Design the housing that carries a robot limb's roll joint and ties it into the body. Twelve a year.

Datum: roll axis z, with z = 0 on the servo's lug face; x toward the servo's nose.
- Servo behind: a crown 18 mm wide and 2 mm high runs along −x. M2 lug threads at (−31.5, ±12).
- Two bearings, 20 × 27 × 4 mm with 28.5 × 0.8 mm flanges, occupy z = 4.9 to 8.9 and 14.4 to 18.4. The flanges face outward.
- A horn turns at z = 2.5 to 4.5. Its 7 mm wide lug reaches radius 17.5 and must be stopped at ±95° from +x.
- Body plates bear at y = ±20. M3 screws enter at (x, z) = (4, 14.4), (−30.5, 14.4), (−8.5, 5.9) and (−30.5, 5.9).
- Six wires and a 12.4 × 4.5 mm plug enter between the bearings from +x. The wires then swing with the joint. A nylon bush, 33.6 × 7.1 mm outside and 31.5 × 5 mm inside, is bonded 1.5 mm deep into the mouth of their way and keeps them off the metal.
- Loads: 4.5 N m tilting the bearings; 3.7 N m on the stop.

Both bearings must share one line, so one N7 bore of 27 mm takes them, cut in a single set-up. One flange lies on a step at z = 5.7, the other on the front face at 17.6. The block is milled from 6061-T6, 53 × 40 × 17.6 mm.

The tilting moment puts 4.5 / 0.0095 = 470 N on each bearing, which the metal round the bore carries easily. The rear is cleared as a sector whose two slanted sides are the stops. At stall the lug presses with about 245 N on some 4 mm², or 60 MPa.

An 18.2 mm slot keys the servo's crown, so its reaction torque doesn't rest on two M2 screws. Their heads sit in counterbores 3.1 mm deep. The wires get a 32 × 5.5 mm window from the nose side, exactly as high as the gap between the bearings. A step round its mouth, 0.9 mm wide and 1.5 mm deep, seats the bush. The two M3 holes at x = 4 are 4.8 mm deep, for screws that reach 4 mm in, and break about 0.5 mm into the window's corners. Left alone, each would have a sharp thread edge beside the wires, so after tapping both edges are deburred and rounded to 0.3 mm by hand, through the window. Holes only 4 mm deep would leave just 0.2 mm of metal there, and no room for the tap's lead. A 12 × 34 mm pocket takes out mass on the tail side.

The model, in CadQuery:

```python
"""Roll block."""

import math

import cadquery as cq

ROLL_Y = -16  # the roll axis's y in the body's own axes, in which PLATE_SCREWS are given too
RING_H = 44
M2 = 2
M3 = 3
CLEAR = {M2: 2.2, M3: 3.2}
M2_CBORE = 4.2
LEAD_IN = 0.3
PRESS = 0.01  # N7 seats, each with a shoulder or flange; the outer rings also take retaining compound
SERVO_FACE = 13.5  # middle plane to each lug face
SERVO_CROWN = 15.5
SERVO_CROWN_W = 18
SERVO_LUGS = [(-31.5, -12), (-31.5, 12)]
DISC_T = 2
PLATE_T = 3
SEAT_DEPTH = 1
SEAT_Z = PLATE_T - SEAT_DEPTH
PLATE_SCREWS = [(139, -20), (139, 14.5), (130.5, -7.5), (130.5, 14.5)]
ROLL_BEARING = (20, 27, 4)
ROLL_FLANGE = (28.5, 0.8)
ROLL_GAP = 5.5
END_PLAY = 0.1  # of the hub, the hollow shaft in the bearings, between its flange and the horn
HORN_SHOULDER = 0.3
HORN_GAP = 0.5
STOP_ANGLE = 95
STOP_W = 7
HUB_Z = SERVO_CROWN - SERVO_FACE + HORN_GAP + DISC_T + HORN_SHOULDER
REAR_BEARING_Z = HUB_Z + END_PLAY
STEP_Z = REAR_BEARING_Z + ROLL_FLANGE[1]
WINDOW_Z = REAR_BEARING_Z + ROLL_BEARING[2] + ROLL_GAP / 2
FRONT_BEARING_Z = WINDOW_Z + ROLL_GAP / 2 + ROLL_BEARING[2]
BLOCK_T = FRONT_BEARING_Z - ROLL_FLANGE[1]
BLOCK_FRONT, BLOCK_NOSE, BLOCK_TAIL, BLOCK_CHAMFER = 142.2, 16, 37, 0.4
BLOCK_R, BLOCK_H = BLOCK_FRONT - BLOCK_T, RING_H - 2 * SEAT_Z
BLOCK_RELIEF_D, BLOCK_KEY_PLAY, BLOCK_KEY_DEPTH, BLOCK_TAP, BLOCK_SCREW_SEAT = 29, 0.2, 2.4, 4.8, 14.5
BLOCK_POCKET_X, BLOCK_POCKET = -21.5, (12, 34, 5.5)
BLOCK_WINDOW, BLOCK_WINDOW_X = (32, ROLL_GAP, 2.6), 1.5  # the service loop swings in it
BUSH_SEAT = 0.9
BUSH_DEPTH = 1.5
BLOCK_TAPS = [(ROLL_Y - y, x - BLOCK_R) for x, y in PLATE_SCREWS]


def stop_sector():
    """The corners of what the horn's lug sweeps. The two slanted sides are the stop faces."""
    cos, sin = math.cos(math.radians(STOP_ANGLE)), math.sin(math.radians(STOP_ANGLE))
    along = BLOCK_H / 2 + STOP_W
    end = (along * cos - STOP_W / 2 * sin, along * sin + STOP_W / 2 * cos)
    side = [(BLOCK_NOSE + STOP_W, end[1]), end]
    return side + [(-STOP_W / 2 / sin, 0)] + [(x, -y) for x, y in side[::-1]]


def window(grown, depth):
    length, width, corner = BLOCK_WINDOW
    return (
        cq.Workplane("YZ", origin=(BLOCK_NOSE, 0, WINDOW_Z))
        .rect(length + 2 * grown, width + 2 * grown)
        .extrude(-depth)
        .edges("|X")
        .fillet(corner + grown)
    )


block = (
    cq.Workplane("XY", origin=(-BLOCK_TAIL, 0, 0))
    .box(BLOCK_NOSE + BLOCK_TAIL, BLOCK_H, BLOCK_T, centered=(False, True, False))
    .edges("|Z")
    .chamfer(BLOCK_CHAMFER)
    .edges("|X")
    .edges("<Z")
    .chamfer(BLOCK_CHAMFER)
)

# one N7 bore for both F6704s, whose flanges lie on the step and on the front
seat, relief = (ROLL_BEARING[1] - PRESS) / 2, BLOCK_RELIEF_D / 2
bore = (
    cq.Workplane("XZ")
    .polyline([
        (0, 0), (relief + LEAD_IN, 0), (relief, LEAD_IN), (relief, STEP_Z), (seat + LEAD_IN, STEP_Z), (seat, STEP_Z + LEAD_IN),
        (seat, BLOCK_T - LEAD_IN), (seat + LEAD_IN, BLOCK_T), (0, BLOCK_T),
    ])
    .close()
    .revolve(360, (0, 0, 0), (0, 1, 0))
)
block = block.cut(bore)

# the roll joint's hard stops
block = block.cut(cq.Workplane("XY").polyline(stop_sector()).close().extrude(STEP_Z))

pocket_length, pocket_width, pocket_corner = BLOCK_POCKET
pocket = (
    cq.Workplane("XY", origin=(BLOCK_POCKET_X, 0, 0))
    .rect(pocket_length, pocket_width)
    .extrude(BLOCK_T)
    .edges("|Z")
    .fillet(pocket_corner)
)
block = block.cut(pocket)

# the servo's crown keys into this slot
half = (SERVO_CROWN_W + BLOCK_KEY_PLAY) / 2
side = [(half + LEAD_IN, 0), (half, LEAD_IN), (half, BLOCK_KEY_DEPTH)]
key = cq.Workplane("YZ").polyline(side + [(-y, z) for y, z in side[::-1]]).close().extrude(-BLOCK_TAIL)
block = block.cut(key)

block = block.cut(window(0, BLOCK_NOSE - BLOCK_WINDOW_X))  # the leads come in between the bearings
block = block.cut(window(BUSH_SEAT, BUSH_DEPTH))
mouth = block.faces(">X").val().innerWires()[0]
block = block.newObject(mouth.Edges()).chamfer(LEAD_IN)

block = (
    block.copyWorkplane(cq.Workplane("XY", origin=(0, 0, BLOCK_T)))
    .pushPoints(SERVO_LUGS)
    .cboreHole(CLEAR[M2], M2_CBORE, BLOCK_T - BLOCK_SCREW_SEAT)
)

for side in (1, -1):  # those at x = 4 break into the window: after tapping, their edges there are rounded to 0.3 mm by hand
    taps = (
        cq.Workplane("XZ", origin=(0, side * BLOCK_H / 2, 0))
        .pushPoints(BLOCK_TAPS)
        .circle(M3 / 2)
        .extrude(side * BLOCK_TAP)
    )
    block = block.cut(taps)

result = block
```
